- Closes the hub of a toy's drive wheel and hides the screw inside. It must go on by hand without tools and stay on in play.
- All depths are from the hub's outer face, which is 17.6 across.
- The bore is 14.9 at the mouth and narrows slightly; at depth 14.1 it steps down to 10.6.
- Two opposite windows in the hub's wall, 4 wide, have their upper edges at depth 9.5.
- Two slots in the face, at right angles to the windows, are 2.2 wide and 1.9 deep.
- The belt's edge stands 2 beyond the hub's face, and the cap should not pass it.
- It carries no load but knocks and fingers. 200,000 a year.

The windows invite a snap fit, so the cap has two legs, 12.5 long, 3 wide and about 1.1 thick, with barbs that catch under the windows' upper edges with 0.2 of play. A barb's corners overlap the bore's wall by about 0.55. Bending a leg that far strains it by 1.5 × 1.13 × 0.55 / 10.6² = 0.8%, which ABS stands easily.

A barb that missed its window would not hold. Two tapered keys, 2 wide, therefore fit the face slots, and the cap seats only with its barbs at the windows.

The disc is 1.6 thick, so it stays inside the belt's edge, and its rim is rounded by 0.8. A short skirt centres it in the bore. Notches in the disc above the barbs let blades of the mould form the catching ledges, so the tool needs no slides.

The model, in build123d:

```python
"""Hub cap."""

from functools import cache
from build123d import *

DRAFT = 1.0
RIB = 1.3
LEAD_IN = 0.4
DRIVE_HUB_D = 17.6
CAP_T, CAP_SKIRT, CAP_BORE, CAP_PLAY = 1.6, 3, 14.9, 0.2
CAP_LEG_L, CAP_LEG_W, CAP_LEG_T, CAP_BARB, CAP_CATCH = 12.5, 3, 1.1, 0.7, 9.5  # snap legs
CAP_LEG_X = CAP_BORE / 2 - 0.4
CAP_KEY_W, CAP_KEY_H, CAP_KEY_LEAD = 2, 1.7, 10                             # the cap seats only with its barbs at the windows
DOWN = (Align.CENTER, Align.CENTER, Align.MAX)


def shape(points, rounds=(), radius=0):
    """A polygon, with the corners whose numbers are listed rounded."""
    with BuildSketch() as sketch:
        Polygon(*points, align=None)
        if rounds:
            fillet([sketch.vertices().sort_by_distance((*points[k], 0))[0] for k in rounds], radius)
    return sketch.sketch


def oblong(x0, x1, y0, y1):
    return shape([(x0, y0), (x1, y0), (x1, y1), (x0, y1)])


def prism(sketch, z0, z1, angle=DRAFT):
    """The sketch at z0, drawn up or down to z1; its sides lean inward by the draft."""
    solids = []
    for face in sketch.faces():
        with BuildPart() as body:
            extrude(face.moved(Pos(0, 0, z0)), abs(z1 - z0), dir=(0, 0, z1 - z0))
            if angle:
                sides = [f for f in body.faces() if abs(f.normal_at().Z) < 0.5]
                draft(sides, Plane((0, 0, z0), z_dir=(0, 0, z1 - z0)), angle)
        solids += body.solids()
    return solids


def turned(profile, at=(0, 0)):
    """A body of revolution about an upright axis from (radius, z) corners."""
    with BuildPart() as body:
        with BuildSketch(Plane.XZ):
            Polygon(*profile, align=None)
        revolve(axis=Axis.Z)
    return body.solid().moved(Pos(*at))


def across(profile, half):
    """A (y, z) profile drawn along x, to both sides."""
    with BuildPart() as body:
        with BuildSketch(Plane.YZ):
            Polygon(*profile, align=None)
        extrude(amount=half, both=True)
    return body.solid()


def cap_notches():
    """Notches over the cap's barbs, whose floors are the catching ledges. To release a barb, press it in through the wheel's window."""
    half = CAP_LEG_W / 2 + 0.5
    notch = prism(oblong(CAP_LEG_X - 0.1, DRIVE_HUB_D, -half, half), CAP_T, -CAP_CATCH - CAP_PLAY)[0]
    return [notch, notch.mirror(Plane.YZ)]


@cache
def make_hub_cap():
    # Snaps in over the centre screw
    skirt, edge = CAP_BORE / 2 - 0.08, DRIVE_HUB_D / 2
    inner, tip = CAP_LEG_X - CAP_LEG_T, CAP_LEG_X + CAP_BARB
    with BuildPart() as cap:
        add(turned([(0, 0), (skirt - RIB, 0), (skirt - RIB + 0.1, -CAP_SKIRT), (skirt - LEAD_IN, -CAP_SKIRT), (skirt - 0.05, LEAD_IN - CAP_SKIRT), (skirt, 0),
                    (edge, 0), (edge - 0.05, CAP_T), (0, CAP_T)]))
        fillet(cap.edges().group_by(Axis.Z)[-1], 0.8)
        Box(DRIVE_HUB_D, CAP_LEG_W + 3, CAP_SKIRT, align=DOWN, mode=Mode.SUBTRACT)
        leg = across([(inner - 0.1, 0), (inner + 0.1, -CAP_LEG_L), (CAP_LEG_X - 0.2, -CAP_LEG_L), (tip, -CAP_CATCH - 1.1), (tip, 0)], CAP_LEG_W / 2)
        add([leg.moved(Rot(0, 0, turn)) for turn in (-90, 90)])
        for side in (-1, 1):
            add(prism(oblong(-CAP_KEY_W / 2, CAP_KEY_W / 2, side * (skirt - 1), side * (edge - 0.3)), 0, -CAP_KEY_H, CAP_KEY_LEAD))
        add(cap_notches(), mode=Mode.SUBTRACT)
    return cap.part


result = make_hub_cap()
```
